Design the shell round the works of a dial pressure gauge, 200,000 a year, at most 55 g and IP40; it holds no pressure, but a leak inside must escape at the back. It goes on from behind over a 50 mm dial and is fixed to a brass socket, whose seat has two M3 tapped holes 15 mm below the axis and 4.5 mm to each side, for screws with heads 6 mm across and 2.4 mm high; the socket's 14 mm spanner square passes through the back on the axis, and its block covers the lower side of any gap there. A 52 mm window with a 50.7 mm skirt lies on the front rim, 24 mm ahead of the seat, under a steel bezel of 52.3 mm bore, chamfered to 52.7 mm at its mouth, that reaches back to 16.5 mm and must push on and pull off by hand, at about 50 N, many times.

A light shell at this volume points to drawn steel. In 0.5 mm DC01 it weighs about 5,840 x 0.5 x 0.00785 = 23 g. It is drawn, restruck to size, pierced and painted black.

Outside it is 52 mm, which leaves the bezel 0.3 mm of play on the diameter. The 51 mm bore passes the dial and centres the window's skirt. Five ribs near the mouth stand only 0.2 mm proud, 52.4 mm across their crests. That is 0.1 mm tight in the bare bezel and 0.18 mm with four coats of 0.02 mm paint. Both shells spring between the ribs, so the bezel grips and still comes off by hand; the 50 N is to be tested.

The square hole is 14.8 mm. Its 0.4 mm gap vents 3 x 14 x 0.4 = 17 mm², and can grow to about 0.8 mm on one side if the case turns in its 3.4 mm screw holes until it touches the square.

A keyhole-shaped pressing, 1 mm deep, stiffens the flat back and sinks the screw heads by 1 mm of their 2.4 mm, so they stand 1.4 mm proud of the back.

The model, in FreeCAD:

```python
"""Case.

z runs forward from the outer face of the back, 1.5 mm behind the socket's seat; y is up.
"""

import math

import FreeCAD as App
import Part
from FreeCAD import Vector

CASE_D, CASE_H, CASE_R, SHELL_T = 52, 25.5, 1.5, 0.5
RECESS_D, RECESS_W, RECESS_DROP, RECESS_R = 25, 17.5, 20, 6  # floor of the keyhole-shaped pressing
RECESS_DEPTH, RECESS_SLOPE, RECESS_BLEND = 1, 3.5, 3
SEAT_Z = RECESS_DEPTH + SHELL_T
BEZEL_BORE = 52.3
RIBS, RIB_R, RIB_Z, RIB_GRIP, PAINT = 5, 4, 21.5, 0.18, 0.02  # the grip is on the diameter, both shells painted
RIB_CREST, RIB_SIZING = (BEZEL_BORE + RIB_GRIP) / 2 - 2 * PAINT, 0.1  # the die flattens all crests to one circle
SCREWS = [(-4.5, -15), (4.5, -15)]  # case screws, from behind
CASE_SCREW_HOLE = 3.4
SQUARE_HOLE = 14.8
SQUARE_R = 0.3


def arc(x, y, radius, start, end):
    """An arc about (x, y) from one angle to another, in radians."""
    angles = (start, (start + end) / 2, end)
    points = [Vector(x + radius * math.cos(a), y + radius * math.sin(a), 0) for a in angles]
    return Part.Arc(*points).toShape()


def keyhole(grow):
    """Outline of the pressing in the case's back, so much outside its floor."""
    side, end = RECESS_W / 2 + grow, -RECESS_DROP - grow
    corner_x, corner_y = RECESS_W / 2 - RECESS_R, RECESS_R - RECESS_DROP
    waist_x = RECESS_W / 2 + RECESS_R
    waist_y = -math.sqrt((RECESS_D / 2 + RECESS_R) ** 2 - waist_x ** 2)
    waist = math.atan2(waist_y, waist_x)
    return Part.Wire([
        Part.makeLine(Vector(-corner_x, end, 0), Vector(corner_x, end, 0)),
        arc(corner_x, corner_y, RECESS_R + grow, -math.pi / 2, 0),
        Part.makeLine(Vector(side, corner_y, 0), Vector(side, waist_y, 0)),
        arc(waist_x, waist_y, RECESS_R - grow, math.pi, math.pi + waist),
        arc(0, 0, RECESS_D / 2 + grow, waist, math.pi - waist),
        arc(-waist_x, waist_y, RECESS_R - grow, -waist, 0),
        Part.makeLine(Vector(-side, waist_y, 0), Vector(-side, corner_y, 0)),
        arc(-corner_x, corner_y, RECESS_R + grow, math.pi, 1.5 * math.pi),
    ])


def rib(radius, length):
    """A round bar standing on z = 0, which runs out in a cone below."""
    bar = Part.makeCylinder(radius, length)
    return bar.fuse(Part.makeCone(radius - 0.4, radius, 2, Vector(0, 0, -2)))


def case_form(inset, height=CASE_H):
    """The solid inside the case's outer skin (inset 0) or inner skin (inset SHELL_T)."""
    mouth = keyhole(RECESS_SLOPE).translated(Vector(0, 0, inset))
    floor = keyhole(0).translated(Vector(0, 0, inset + RECESS_DEPTH))
    form = Part.makeCylinder(CASE_D / 2 - inset, height - inset, Vector(0, 0, inset))
    form = form.cut(Part.makeLoft([mouth, floor], True, True))

    # the level edges of the recess; the case's own circles have a single vertex
    blends = [e for e in form.Edges
              if len(e.Vertexes) == 2 and abs(e.Vertexes[0].Z - e.Vertexes[1].Z) < 0.001]
    form = form.makeFillet(RECESS_BLEND, blends)
    rim = [e for e in form.Edges if len(e.Vertexes) == 1 and abs(e.CenterOfMass.z - inset) < 0.001]
    form = form.makeFillet(CASE_R - inset, rim)

    # the ribs' seams face the axis, inside the case
    bar = rib(RIB_R - inset, height - RIB_Z)
    bar = bar.translated(Vector(-(RIB_CREST + RIB_SIZING - RIB_R), 0, RIB_Z))
    ribs = [bar.rotated(Vector(0, 0, 0), Vector(0, 0, 1), i * 360 / RIBS - 90) for i in range(RIBS)]
    form = form.multiFuse(ribs).removeSplitter()
    return form.common(Part.makeCylinder(RIB_CREST - inset, 3 * height, Vector(0, 0, -height)))


case = case_form(0).cut(case_form(SHELL_T))

square = Part.makeBox(SQUARE_HOLE, SQUARE_HOLE, SEAT_Z + 1, Vector(-SQUARE_HOLE / 2, -SQUARE_HOLE / 2, 0))
corners = [e for e in square.Edges if abs(e.Vertexes[0].Z - e.Vertexes[1].Z) > 0.001]
holes = [square.makeFillet(SQUARE_R, corners)]
for x, y in SCREWS:
    holes.append(Part.makeCylinder(CASE_SCREW_HOLE / 2, SEAT_Z + 1, Vector(x, y, 0)))
case = case.cut(holes)

result = case
Part.show(result)
```
